Two free-swinging blades sit on the hub of a small drone rotor, and something has to keep them there. Heights are from the deck on which the blades lie.
- Centre post: 3.6 mm across, 2.6 mm high, with a pilot hole for one 1.4 mm screw whose head is 2.7 mm across and 1.2 mm high.
- Blade posts: 2.6 mm across, 5.5 mm either side of the centre, 3.7 mm high.
- Blade eyes: 6 mm across, 2.3 mm thick. They must stay free to turn. The blades are flat for 7.5 mm from their pivots and rise above the eyes beyond that.
- At 7,500 rpm each blade pulls outward on its post with about 9 N and lifts with 0.26 N.
- When the drone is folded, another arm passes 5.3 mm above the deck.
- Quantity: 2,000,000 a year, replaceable with a screwdriver.

The cap rests on the centre post, so the screw can be tight while the blades stay loose: the gap is 2.6 mm and the eyes are 2.3 mm thick.

It is an ABS plate, 1.1 mm thick and 18 mm long, an ellipse with fuller ends that covers both eyes. Its tips reach 3.5 mm beyond the pivots, well short of where the blades start to rise. Two 2.8 mm holes take the ends of the blade posts. They keep the cap from turning. With 0.1 mm of play all round, the posts' roots carry the 9 N pull, and the cap only backs up a post that bends in a knock.

The screw's head stands in a collar 1.1 mm high, which shields its edge from fingers and passing blades. The top is 4.8 mm above the deck, with the head just proud of it, so the folded arm clears by a little over 0.4 mm. All holes run through along the draw, and the mould needs no slide.

The part in build123d (millimetres):

```python
"""Hub cap, as it sits on the rotor: the deck on which the blades lie is at z = 11.2."""

import math
from build123d import *

SMALL_CLEAR = 1.6
CAP_LOW = 13.8
CAP_SEAT = 14.9
CAP_TOP = 16
CAP_PLATE = (18, 8.6)
BLADE_POST_D = 2.6
BLADE_PIVOT = 5.5
CUT = Mode.SUBTRACT


def pair(*points):
    return [(side * x, *rest) for x, *rest in points for side in (1, -1)]


def turned(profile, at=(0, 0)):
    """A profile (r, z) revolved about an upright axis."""
    return Solid.revolve(Face(Wire.make_polygon([(at[0] + r, at[1], z) for r, z in profile])), 360, Axis((*at, 0), (0, 0, 1)))


def bore(at, d, mouth, end, lead=0.3):
    """A hole with a lead-in at its mouth."""
    way = math.copysign(1, end - mouth)
    return turned([(0, mouth - way * 0.1), (d / 2 + lead + 0.1, mouth - way * 0.1), (d / 2, mouth + way * lead), (d / 2, end), (0, end)], at)


with BuildPart() as cap:
    with BuildSketch(Plane.XY.offset(CAP_LOW)):
        Ellipse(CAP_PLATE[0] / 2, CAP_PLATE[1] / 2)
        SlotOverall(CAP_PLATE[0] - 0.4, 5.6)
    extrude(amount=CAP_SEAT - CAP_LOW)
    add(turned([(1.6, CAP_SEAT), (3.5, CAP_SEAT), (2.7, CAP_TOP), (1.6, CAP_TOP)]))
    add([bore(at, BLADE_POST_D + 0.2, CAP_LOW, CAP_TOP, 0.2) for at in pair((BLADE_PIVOT, 0))], mode=CUT)
    Hole(SMALL_CLEAR / 2)

result = cap.part
```
